Two upright aluminium walls form a camera arm's last section. This part closes them along the top.

- The walls are 3 mm thick and stand 42 mm apart.
- A second strip, also 3 mm thick and 42 mm wide, is welded between them along the bottom.
- Datum: the face of a joint flange, square to the walls' top edges.
- At 270 mm from it, measured along the top edges, a head plate crosses. It leans back under the top, at 75 deg to it.
- The part joins both walls and must not stand above them, because a camera cable lies on top.
- Load: 48 N at the camera, 350 mm from the flange. It acts sideways when the arm lies level, and then twists the section too.
- Mass counts here, 0.9 m from the tilt axis.
- Quantity: 2 a year.

Sideways load would push two separate walls out of square. A plate welded between them carries that shear and, together with the bottom strip, makes them work as one box. Thin sheet is enough, since the force is only 48 N. I take 3 mm aluminium 6061-T6, like the walls: it welds to them and heats evenly with them. The strip weighs 0.09 kg.

It is a plain laser-cut rectangle, 42 mm wide, so that it sets the walls' distance during welding. It lies flush with their top edges.

The length is 269 mm, 1 mm less than the distance along the top. The head plate leans in under the strip by 3 x tan 15 = 0.8 mm over the strip's thickness. The missing millimetre clears that, so the end can stay square and needs no bevel. I leave the strip without windows, because a closed skin resists twist best.

The part in FreeCAD (millimetres):

```python
"""Tip top strip."""

from math import cos, radians, tan
import FreeCAD as App
import Part
from FreeCAD import Vector

TUBE_D = 42
ARM_X = 830
KNEE_R = 259
KNEE_ANGLE = 32
APEX_R = 850
TRUSS_T = 3
CHORD_ANGLE = 15
JOINT_AT = 147
JOINT_T = (6, 8)
HEAD_T = 8
CAMERA_FLAT = 36
PAD = (40, (-55, 46), 6)
HEAD_X = CAMERA_FLAT + PAD[2]


def on_tube(r):
    return Vector(ARM_X - (r - KNEE_R) * tan(radians(KNEE_ANGLE)), r, 0)


HEAD_BACK = HEAD_X + HEAD_T
TIP_START = JOINT_AT + JOINT_T[1]
TIP_END = (on_tube(APEX_R).x - HEAD_BACK) / cos(radians(CHORD_ANGLE))
STRIP_GAP = 1
TOP_STRIP_L = TIP_END - TIP_START - STRIP_GAP
thickness = TRUSS_T

part = Part.makeBox(TOP_STRIP_L, TUBE_D, thickness, Vector(0, -TUBE_D / 2, 0))

result = part
Part.show(result)
```
